A tuner has to open this drum box from below, perhaps many times, and the same panel closes it tightly and carries the four feet under a drum of about 6 kg and a 250 N leaning hand. From the panel's centre, x lengthwise, it meets a 450 × 280 mm frame with 8 mm corners, drilled for 3 × 30 mm countersunk screws with 6 mm heads at x = ±45 and ±135 in three rows (y = 0 and ±134), and at x = ±215.5, y = ±60; the pilots there are 20 mm deep. The feet sit at x = ±202, y = ±121, each on a 4.2 mm tapping screw that stands 11 mm out of the foot and must not poke through. Rooms range from 30 to 60% humidity, and 400 panels are needed a year.

Solid wood 280 mm wide would swell and shrink against its screws, so I use plywood, which stays nearly the same size both ways.

Stock 12 mm sheet suits both sets of screws. The foot screws get 11 mm of hold and stop 1 mm short of the inner face. The 30 mm screws pass through and go 18 mm into the frame, inside their 20 mm pilots.

Sixteen 3.5 mm holes, countersunk at 90° from below, let the panel draw up tight and come off again without harm to any glue joint. The feet have 3 mm pilots, drilled right through.

The outline follows the frame, with 8 mm corners, and the lower edge is rounded to 1.5 mm where hands lift the drum. The router cuts it from sheet held by vacuum.

The part in CadQuery (millimetres):

```python
"""Bottom."""

import cadquery as cq

LENGTH, WIDTH, CORNER_R = 450, 280, 8
BOTTOM_T = 12
SIDE_T, END_T = 12, 19  # thickness of the frame's long walls and of its end walls
BOTTOM_EDGE_R = 1.5
INNER_X, INNER_Y = LENGTH / 2 - END_T, WIDTH / 2 - SIDE_T
SCREW_HEAD = 6
SCREW_CLEAR = 3.5
SIDE_SCREW_X, END_SCREW_Y = (-135, -45, 45, 135), (-60, 60)
BOTTOM_SCREWS = ([(x, row * (INNER_Y + SIDE_T / 2)) for row in (-1, 0, 1) for x in SIDE_SCREW_X]
                 + [(side * (INNER_X + END_T / 2), y) for side in (-1, 1) for y in END_SCREW_Y])
FOOT_X, FOOT_Y = LENGTH / 2 - 23, WIDTH / 2 - 19
FOOT_PILOT_D = 3
FEET = [(i * FOOT_X, j * FOOT_Y) for i in (-1, 1) for j in (-1, 1)]

bottom = (
    cq.Workplane("XY")
    .box(LENGTH, WIDTH, BOTTOM_T, centered=(True, True, False))
    .edges("|Z").fillet(CORNER_R)
    .faces("<Z").edges().fillet(BOTTOM_EDGE_R)
    .faces("<Z").workplane(origin=(0, 0, 0))
    .pushPoints(BOTTOM_SCREWS)
    .cskHole(SCREW_CLEAR, SCREW_HEAD, 90)
    .faces("<Z").workplane(origin=(0, 0, 0))
    .pushPoints(FEET)
    .hole(FOOT_PILOT_D)
)

result = bottom
```
